- Shuts the mouth of one stator slot in a 400 V alternator, so that no wire can work out into the air gap.
- Slot, measured from the shaft axis: mouth 3.5 mm wide; behind it, at radius 151.5 mm, the slot opens to 11 mm.
- A 0.3 mm insulating liner covers the slot's walls. Its lips turn in under the tooth tips as far as the mouth. It is 187 mm long, and stands about 5.5 mm past the iron at each end.
- The slot leans 6.4° to the shaft and twists slightly along its length.
- The piece goes in endwise, after the wires, and is varnished with them.
- Hot winding, cooled by outdoor air.
- 57,600 a year.

The closure must slide down a full slot, follow its twist and stand the heat of the winding. A flat strip of aramid paper does this, and at this number it is die-cut from the roll with no folding.

It is 0.4 mm thick and 9.8 mm wide. Inside the liner the slot is about 10.4 mm wide at that radius, so there is 0.3 mm of play on each side for pushing it in. Over the 3.5 mm mouth the strip laps each lip of the liner by about 3 mm. A wire therefore has no straight way from the slot to the tooth tip.

The length is 187 mm, the same as the liner, so the insulation ends together beyond the iron. Varnish fixes the strip in place.

The model, in OpenSCAD:

```openscad
// Slot closure. The origin is the middle of its face toward the shaft,
// closure_r from the shaft axis; x points away from the shaft, z along the slot.

$fn = 96;

core_l = 175;
slot_top_r = 151.5;
slot_floor_r = 181.5;
slot_top_w = 11;
slot_floor_w = 14.8;
liner_t = 0.3;
liner_cuff = 6;
closure_t = 0.4;

liner_l = core_l + 2 * liner_cuff;
closure_r = slot_top_r + liner_t;

// Half a stator slot's width at r, inset from its wall.
function slot_half(r, inset = 0) =
    let (flare = (slot_floor_w - slot_top_w) / 2 / (slot_floor_r - slot_top_r))
    slot_top_w / 2 + (r - slot_top_r) * flare - inset * norm([1, flare]);

closure_w = 2 * slot_half(closure_r, 2 * liner_t);

translate([0, -closure_w / 2, -liner_l / 2])
    cube([closure_t, closure_w, liner_l]);
```
